Inside a patrol robot's tower, a shelf is needed for about 2 kg of electronics, resting on two 20 mm tubes whose tops are 600 mm up and whose centre lines run across, 155.5 mm ahead of the middle and behind it, with M4 threads 130 mm either side of the centre. Taking x to the left and y rearward from the middle, it holds a computer on four M4 screws at 184 × 90 mm round (40, -72), a radio on two M4 screws 112 mm apart along y round (-105, -66), and a circuit board on four M3 points at 130 × 86 mm round (0, 98), raised 8 mm. Cable bundles pass through at (±115, 118) and need 34 mm of smooth bore each, the posts leave 350 mm of width, the shelf goes in from the front, and two are made a year.

The load is light, so 2 mm 5052 aluminium is enough, laser-cut and bent twice, with the holes for pressed-in parts drilled. The shelf is 310 mm wide, which passes between the posts with 20 mm to spare on each side, and 330 mm long, so it covers both tubes.

The two side edges are turned up to 15 mm. They run from tube to tube, the way the sheet spans, and stiffen it where it has no support.

Nobody can hold a nut under the shelf once it is in the tower. The computer and the radio therefore get holes for pressed-in M4 nuts, and the board gets holes for pressed-in standoffs. Units can be fitted on the bench and changed from above. The cable openings are 40 mm, which leaves room for a rubber grommet of 34 mm bore over the cut edge. Four 5.5 mm holes take the M4 screws into the tubes.

CAD program (CadQuery, mm):

```python
"""Upper shelf; z = 0 is its underside, which lies on the tubes 600 mm up. The functions for the tower take heights from the floor."""

import math
import cadquery as cq


def cos(degrees):
    return math.cos(math.radians(degrees))


def tan(degrees):
    return math.tan(math.radians(degrees))


SIDES = (1, -1)  # the robot's left (+x), then its right; it drives toward -y
CLEAR = {3: 3.4, 4: 4.5, 5: 5.5, 6: 6.6, 8: 9}  # clearance holes, ISO 273
CLINCH_HOLE, STANDOFF_HOLE = {4: 5.4, 6: 8.7}, {3: 4.2, 4: 7.1}  # self-clinching nuts and standoffs
TOWER_Z = 278
TOWER_HD, FACE_LEAN = 270, 8
SHELL_DEPTH = 55
POST = 20
POST_SETBACK = 5
SHELF_T, SHELF_LIP = 2, 15
UPPER_SHELF_Z = 600
UPPER_SHELF_HW = 155
SHELF_SCREW_IN = 25
GROMMET_HOLE = 40
UPPER_GROMMETS = [(115, 118), (-115, 118)]
COMPUTER_AT = (40, -72)
COMPUTER_PITCH = (184, 90)
RADIO_AT = (-105, -66)
RADIO_PITCH = 112
BOARD_AT = (0, 98)
BOARD_PITCH = (130, 86)


def half_depth(z, behind=SHELL_DEPTH):
    """A plane so far behind the tower's face, at height z."""
    return TOWER_HD - (z - TOWER_Z) * tan(FACE_LEAN) - behind / cos(FACE_LEAN)


def grid(pitch_x, pitch_y, centre=(0, 0)):
    return [(centre[0] + sx * pitch_x / 2, centre[1] + sy * pitch_y / 2) for sx in SIDES for sy in SIDES]


COMPUTER_SCREWS = grid(*COMPUTER_PITCH, COMPUTER_AT)
RADIO_SCREWS = [(RADIO_AT[0], RADIO_AT[1] + s * RADIO_PITCH / 2) for s in SIDES]
BOARD_SCREWS = grid(*BOARD_PITCH, BOARD_AT)
shelf_z = UPPER_SHELF_Z
shelf_hw = UPPER_SHELF_HW
grommets = UPPER_GROMMETS
nuts = COMPUTER_SCREWS + RADIO_SCREWS
standoffs = BOARD_SCREWS

rung_y = half_depth(shelf_z - POST / 2, SHELL_DEPTH + POST_SETBACK + POST / 2)
shelf_screws = grid(2 * (shelf_hw - SHELF_SCREW_IN), 2 * rung_y)
length = 2 * round(POST / 2 + rung_y)
inside = shelf_hw - SHELF_T

# a channel with its lips up, bent to an inner radius of SHELF_T
channel = (
    cq.Workplane("XY")
    .box(2 * shelf_hw, length, SHELF_LIP, centered=(True, True, False))
    .edges("|Y and <Z")
    .fillet(2 * SHELF_T)
)
hollow = (
    cq.Workplane("XY", origin=(0, 0, SHELF_T))
    .box(2 * inside, length, SHELF_LIP, centered=(True, True, False))
    .edges("|Y and <Z")
    .fillet(SHELF_T)
)
part = channel.cut(hollow)

for points, d in (
    (shelf_screws, CLEAR[5]),
    (grommets, GROMMET_HOLE),
    (nuts, CLINCH_HOLE[4]),
    (standoffs, STANDOFF_HOLE[3]),
):
    part = part.cut(cq.Workplane("XY").pushPoints(points).circle(d / 2).extrude(SHELF_T))

result = part
```
